Pupils must see the controller of a classroom robot and read its display, but keep their hands off the circuits. This is the lid over it. Positions are from its centre, in mm.

- It rests on four M3 standoffs at (±37.3, ±29.7), 18 mm above an 81 × 66 mm board.
- Three 5.2 mm button rods slide up through it at (−28, −29.3), (−28, 29.3) and (29.8, −28.6).
- A screwdriver must reach two terminal screws at (17.8, −23.6) and (22.8, −23.6), each in a 3.8 mm well.
- The board stays open between x −16 and 7, from y −21 outward.
- The tallest part below, the display's pins, ends 2.2 mm under the cover. The display's glass ends 2.6 mm under it and reaches to 13.5 mm from the centre.
- A flat hand may lean on it with 50 N.
- Output is 2,000 a year, with no money for tooling.

Clear acrylic sheet shows the board and display, and a laser cuts every opening in one pass with no tool to pay for. The plate is flat, 81 × 67 × 2 mm, with 3 mm corners.

Holes of 3.4 mm take the M3 screws. The rods get 5.8 mm holes, 0.3 mm clear all round, so a small misalignment of the board doesn't jam a button. One 10.5 × 5.6 mm slot serves both terminal screws. The open area is a notch from the edge, with its inner corners rounded to 1 mm because acrylic cracks from sharp ones.

The weak point is stiffness. With 50 N spread over a plate held at its corners, taken as 67 mm square, the middle sags about 0.0255 × 50 × 67² / 2,270 = 2.5 mm. The display's pins are 2.2 mm below, though nearer the edge where the sag is less. The display's glass is the closer call: it is 2.6 mm below but starts 13.5 mm from the centre, and if the cover sags the full 2.5 mm there, only 0.1 mm is left. A hand test has to settle it; 3 mm sheet would cut the sag to about 0.7 mm.

The part in CadQuery (millimetres):

```python
"""Cover."""

import cadquery as cq

SIDES = (-1, 1)  # either side of the centre, in x and in y
CORNER = (37.3, 29.7)
PLATE = (81, 67, 2)
PLATE_RADIUS = 3
M3_CLEAR = 3.4
COVER_NOTCH = (-16, 7, -21)  # from x, to x, in to y
COVER_SLOT = (20.3, -23.3, 10.5, 5.6)
ROD_GUIDE = 5.8
BUTTONS = {"reset": (-28, -29.3), "input": (-28, 29.3), "power": (29.8, -28.6)}
CORNERS = [(a * CORNER[0], b * CORNER[1]) for a in SIDES for b in SIDES]

notch = (
    cq.Workplane("XY")
    .box(COVER_NOTCH[1] - COVER_NOTCH[0], PLATE[1], PLATE[2], centered=False)
    .translate((COVER_NOTCH[0], COVER_NOTCH[2] - PLATE[1], 0))
)

result = (
    cq.Workplane("XY")
    .box(*PLATE, centered=(True, True, False))
    .edges("|Z")
    .fillet(PLATE_RADIUS)
    .cut(notch)
    .edges("|Z")
    .filter(lambda e: COVER_NOTCH[0] - 0.1 < e.Center().x < COVER_NOTCH[1] + 0.1)
    .fillet(1)
    .faces(">Z")
    .workplane(origin=(0, 0, 0))
    .pushPoints([COVER_SLOT[:2]])
    .slot2D(*COVER_SLOT[2:])
    .cutThruAll()
    .pushPoints(CORNERS)
    .hole(M3_CLEAR)
    .pushPoints(list(BUTTONS.values()))
    .hole(ROD_GUIDE)
)
```
